Over the entry door of an air shower, one part carries the top seal, the lock magnet and the door closer's track. 100 a year.

Datum: x from the doorway's middle toward the hinges; y inward from the frame's front face.
- It hangs under the frame's head, a stainless tube, between two upright stops 696 apart. It may come down 27 at most.
- Seal face at y = 42.8; the frame ends at y = 70.
- Magnet: M5 screws from below at x = -324 and -176, y = 62.8. Its lead goes up into the head at x = -250, y = 55.3, in a bush of 8.
- Track: M5 screws from below at x = -122, 30, 187.2 and 207.2, y = 55.3. They reach up to 10 into the part.
- Loads: 330 N toward the door on the magnet, 19 below the part; on the track, 800 N along and 1.2 kN across.

Six M5 screws from below decide this part. Tube would offer them only its wall, perhaps 2 mm of thread. Solid bar gives all the depth they need, so it is sawn from stainless 304 bar, 25 x 20 mm and 696 long, and welded under the head.

The depth of 25 runs from the seal face at 42.8 to 67.8, inside the frame. The height is 20, within the 27 allowed. The tapping holes go right through at 4.2 mm, and the thread is cut 13 mm deep, 3 more than the longest screw reaches.

The magnet's two holes lie 7.5 mm behind the bar's middle line, which leaves 2.5 mm of metal outside the thread. That is thin, but at 330 N each screw sees only about 300 N of pull. The other four lie on the middle line. An 8.2 mm hole takes the lead's bush straight up into the head.

CAD program (CadQuery, mm):

```python
"""Entry head stop. Along x, with its underside on z = 0; y = 0 is its middle line, 55.3 inward from the frame's front face. It is solid bar, as it carries the magnet and the closer's track."""

import math
import cadquery as cq

WIDTH = 1240
DEPTH = 220  # of a side cabinet
SPAN = WIDTH - 2 * DEPTH  # between the cabinets; the panels leave a passage of 790
PITCH = {3: 0.5, 4: 0.7, 5: 0.8, 6: 1, 8: 1.25}
FRAME = 30
SHIM = (32, 1560, 2)
FRAME_W = SPAN - 2 * SHIM[2]
DOOR_GAP, LEAF_T, SWING = 5, 40, 95
JAMB_X = FRAME_W / 2 - FRAME
STOP, STOP_THREAD = (20, 25), 13
SEAL_GAP = 2.8
STOP_Y = LEAF_T + SEAL_GAP + STOP[1] / 2
KNUCKLE = 14
HINGE_X, HINGE_Y = JAMB_X - DOOR_GAP / 2, -KNUCKLE / 2
PINION_X = HINGE_X - 180
ARM_L = 300
ROLLER = (16.5, 10)
TRACK_SCREWS = (-122, 30)
END_BLOCK, END_BLOCK_SCREWS, BUFFER = (40, 16, 16), (-10, 10), (20, 14, 15)
COS, SIN = math.cos(math.radians(SWING)), math.sin(math.radians(SWING))
PINION_OPEN = cq.Vector(
    HINGE_X + (PINION_X - HINGE_X) * COS - (STOP_Y - HINGE_Y) * SIN,
    HINGE_Y + (PINION_X - HINGE_X) * SIN + (STOP_Y - HINGE_Y) * COS,
)
BUFFER_X = round(PINION_OPEN.x - math.sqrt(ARM_L**2 - (STOP_Y - PINION_OPEN.y) ** 2) + ROLLER[0] / 2 + BUFFER[0] / 2, 1)
END_BLOCK_X = BUFFER_X + (BUFFER[0] + END_BLOCK[0]) / 2
TRACK_HOLES = [*TRACK_SCREWS, *(END_BLOCK_X + x for x in END_BLOCK_SCREWS)]
LOCK_X = -250
MAGNET = (170, 21, 35)
MAGNET_SCREWS = (-74, 74)
ARMATURE = (130, 11, 32)
ARMATURE_GAP = 1.3
MAGNET_Y = LEAF_T + ARMATURE_GAP + ARMATURE[1] + MAGNET[1] / 2
LEAD_HOLE = 8.2

HEAD_STOP_SPOTS = [(x, 0) for x in TRACK_HOLES] + [(LOCK_X + x, MAGNET_Y - STOP_Y) for x in MAGNET_SCREWS]

result = (
    cq.Workplane("XY")
    .box(2 * (JAMB_X - STOP[0]), STOP[1], STOP[0], centered=(True, True, False))
    .pushPoints(HEAD_STOP_SPOTS)
    .circle((5 - PITCH[5]) / 2)
    .cutThruAll()
    .pushPoints(HEAD_STOP_SPOTS)
    .circle(5 / 2)
    .cutBlind(STOP_THREAD)
    .pushPoints([(LOCK_X, 0)])
    .circle(LEAD_HOLE / 2)
    .cutThruAll()
)
```
